Our wafer microscope's head is open at the rear, where two cells with glass cubes draw out for cleaning. This part closes it against stray light, holds the cells in and carries two electrical boxes.

Datum: the optical axis at the foot of the head's rear face, x towards the lamp. The face is 120 wide and 105 high.
- Head: M4 threads at x ±48, heights 12 and 92.
- Cell pockets: 44 x 30, centred at heights 25 and 72. Each cell has an M4 thread at x -15, at its mid-height.
- Cable socket, behind the part: x -110 to -80, heights 59 to 83. M3 threads at x -95, heights 65 and 77.
- Junction box, 30 deep: x -8 to 42, heights 62 to 94. Its M3 x 35 screws are at x 2 and 34, height 80. Their tips come 2 mm through the part: the upper cell has a clearance hole 3 deep for the first, the head one 5 deep for the second.

An 11 mm cable is plugged into the socket by hand. Forty a year.

Everything here lies on one plane, so a flat plate without a bend will do. At 40 a year I have it laser cut from 3 mm DC01 steel, drilled and tapped. Hands touch its edges when the cubes are cleaned, so it is tumbled before powder coating.

The main field is 110 x 94 mm. It overlaps the pockets by at least 5 mm all round, which keeps light out.

The socket sits beyond the head's side, so a tongue 26 mm high reaches out to x -110, 50 mm past the head. It is part of the same sheet, with 2 mm radii where it joins, and needs no bracket of its own.

Four M4 screws hold the plate to the head. Two more pull the cells against it. The junction box's screws find their M3 threads in the plate itself: 3 mm gives six turns, enough for a light box.

The model, in OpenSCAD:

```openscad
// Head plate. Closes the head; its tongue carries the socket of the nosepiece cable.
// x is as in the brief. The foot of the head is at z = 410, so z is the brief's height + 410;
// the head's rear face is at y = -46, and the plate lies behind it, toward -y.

$fn = 96;

CLEARANCE_M3 = 3.4;
CLEARANCE_M4 = 4.5;
TAP_M3 = 3;

HEAD_Y = [-46, 72];
LIGHT_Z = 435;
VIEW_Z = 482;
HEAD_PLATE_T = 3;

// Screw positions, as [x, z]
HEAD_PLATE_SCREWS = [for (x = [-48, 48], z = [422, 502]) [x, z]];
HEAD_SOCKET_SCREWS = [for (z = [481 - 6, 481 + 6]) [-95, z]];
JUNCTION_SCREWS = [for (x = [2, 34]) [x, 490]];
CELL_SCREWS = [for (z = [LIGHT_Z, VIEW_Z]) [-15, z]];

CORNER_R = 3;
TONGUE_ROOT_R = 2;

module outline() {
    offset(r = -TONGUE_ROOT_R) offset(delta = TONGUE_ROOT_R)
        offset(r = CORNER_R) offset(delta = -CORNER_R)
            polygon([
                [-55, 415], [55, 415], [55, 509], [-55, 509],
                [-55, 494], [-110, 494], [-110, 468], [-55, 468]
            ]);
}

module holes(points, d) {
    for (p = points)
        translate(p) circle(d = d);
}

translate([0, HEAD_Y[0], 0])
    rotate([90, 0, 0])
        linear_extrude(height = HEAD_PLATE_T)
            difference() {
                outline();

                // Clearance holes
                holes(HEAD_PLATE_SCREWS, CLEARANCE_M4);
                holes(HEAD_SOCKET_SCREWS, CLEARANCE_M3);
                holes(CELL_SCREWS, CLEARANCE_M4);

                // Tapped holes
                holes(JUNCTION_SCREWS, TAP_M3);
            }
```
